A coil spring brakes a plastic drum in a bed actuator, and its friction makes about 11 W, or up to 24 W when the grease is poor, for as long as a lowering takes, about 35 s, which the plastic carries away poorly. We need something round the spring to draw that heat off. The spring is 32.8 mm across and lies 6 to 16 mm ahead of the gear's mid-plane; its leg runs out 3 mm above the axis, toward the motor. Fixed housing ribs start at 17.9 mm radius, and there is room from 5.8 to 19 mm ahead. A fixed zinc pin, 3 mm thick and parallel to the axis, stands 14.85 mm above it and 20.5 mm toward the motor, free from 5.4 to 12.5 mm ahead. Between the top of the spring and this pin the ribs are cut away up to 13 mm ahead, and a fixed plate begins 23 mm toward the motor. Annual quantity: 100,000.

Copper conducts heat best among the affordable metals and bends easily, so this is a strip blanked and formed on a multi-slide. The band is 11 mm wide, covering both turns of the spring, and its 16.4 mm inner radius lies on the wire. At 0.8 mm thick it stays 0.7 mm inside the ribs.

It wraps 260° only; the open part lets the spring's leg out. From the top a 6 mm tab runs straight to the zinc pin and hooks round it by 220° with a 1.55 mm inner radius; its outside clears the plate by 0.15 mm. The hook stops the band turning, needs no screw and gives the heat a path into the zinc. Short straight tails end both bends.

The copper weighs about 7 g and stores nearly 3 J per degree. The tab leads only about 0.09 W per degree to the pin, which makes 1.6 J per degree over a lowering in which the band warms steadily, so the collar stores more heat than it leads off. The spring's steel stores about 3 J per degree more, which makes some 7.5 in all. The 385 J of a lowering thus warm spring and collar by about 50 degrees, and the 840 J with poor grease by about 110, less what the drum takes up. From a warm room, poor grease can so bring the drum's acetal past the 100 °C or so that it bears for long. Drum temperature over a full duty cycle has to be measured, with poor grease too.

The part in CadQuery (millimetres):

```python
"""Heat collar. Copper band that hugs the brake spring and takes its heat; its tab hooks round the zinc pin.

z runs ahead along the axis, from 6 mm ahead of the gear's mid-plane; x points up and y toward the motor.
"""

import cadquery as cq

DRUM_D = 30
MOTOR_FACE = 26
PLATE_T = 3
BRAKE_WIRE = 1.4
BAND_R = DRUM_D / 2 + BRAKE_WIRE
BAND_T = 0.8
BAND_W = 11
BAND_WRAP = 260
HOOK_W, HOOK_R, HOOK_WRAP, BAND_TAIL = 6, 1.55, 220, 0.8
ANCHOR_T = 5
HOOK_Y = MOTOR_FACE - PLATE_T - ANCHOR_T / 2
HOOK_X = BAND_R - HOOK_R


def outline(points, plane=cq.Plane.XZ()):
    """A closed polygon on a plane; on XZ it is the half section (r, z) of a round piece."""
    return cq.Workplane(plane).polyline(points).close()


strip, tab = (
    [(BAND_R, 0), (BAND_R + BAND_T, 0), (BAND_R + BAND_T, w), (BAND_R, w)] for w in (BAND_W, HOOK_W)
)
hook_plane = cq.Plane.XZ((0, HOOK_Y, 0))

band = outline(strip).revolve(BAND_WRAP, (0, 0, 0), (0, -1, 0))
band_tail = outline(strip).extrude(BAND_TAIL).rotate((0, 0, 0), (0, 0, 1), -BAND_WRAP)

hook = outline(tab, hook_plane).revolve(HOOK_WRAP, (HOOK_X, 0, 0), (HOOK_X, 1, 0))
hook_tail = (
    outline(tab, hook_plane)
    .extrude(-BAND_TAIL)
    .rotate((HOOK_X, HOOK_Y, 0), (HOOK_X, HOOK_Y, 1), HOOK_WRAP)
)

result = outline(tab).extrude(-HOOK_Y).union(band).union(band_tail).union(hook).union(hook_tail)
```
